This lever lets a robot's turret turn 180° either way and still meet a hard end stop. It lies in a block's pocket and swings 27° to each side on a 16 mm shoulder screw, which stands 20 mm above the pocket's floor under a head of Ø24 × 10 mm; the shoulder's top 2 mm are relieved. At each end of the swing a flank of the pocket backs it; the flank runs parallel to the lever's middle line, 20 mm from the pivot axis, and ends 88 mm out. A dog on the turret, 2 to 24 mm above the floor, comes within 77 mm of the pivot. In a crash it presses the lever onto the flank with up to 190 kN, at up to 101 mm from the pivot, and the pivot sees up to 49 kN. The place is open to dust and damp. Yearly need: 60.

In a crash the lever is squeezed between dog and flank, and overhangs the flank's end by up to 13 mm, so it needs flat, parallel sides and strength more than a strong pivot. I mill it from 42CrMo4 bar, sold quenched and tempered, and blacken it. The estimated peak stress is about 530 MPa, against 650 MPa yield at this thickness; this is still to be tested.

It is 40 mm wide, so that each side lies flat on its flank. The straight sides run 105 mm from the pivot, which keeps the dog's contact at 101 mm on the flat. Both ends are round, with 20 mm radius; the nose lets the dog push the lever across when it comes from the other side.

The thickness is 27.8 mm, which covers the dog's whole height. The pivot hole is 16.1 mm. A Ø25 counterbore, 8.2 mm deep, takes the screw's head and leaves 19.6 mm of steel, of which 17.8 mm bear on the shoulder: 49,000 / (16 × 17.8) = 172 MPa. With 0.2 mm below and 0.2 mm under the head, the lever swings freely.

CAD program (CadQuery, mm):

```python
"""Swing stop. The pivot's axis is z, the lever points along +x, and the pocket's floor lies at z = 292."""

import cadquery as cq

STOP_TOP = 322
STOP_FLOOR = 292
STOP_HALF = 20
STOP_LONG = 125
PIVOT_D = 16  # shoulder diameter, h8
SWING_STOP_Z = (STOP_FLOOR + 0.2, STOP_TOP - 2)

result = (
    cq.Workplane("XY", origin=(0, 0, SWING_STOP_Z[0]))
    .moveTo((STOP_LONG - STOP_HALF) / 2, 0)
    .slot2D(STOP_LONG + STOP_HALF, 2 * STOP_HALF)
    .extrude(SWING_STOP_Z[1] - SWING_STOP_Z[0])
    .faces(">Z")
    .workplane(origin=(0, 0, 0))
    .cboreHole(PIVOT_D + 0.1, 25, SWING_STOP_Z[1] - (STOP_FLOOR + 19.8))
)
```
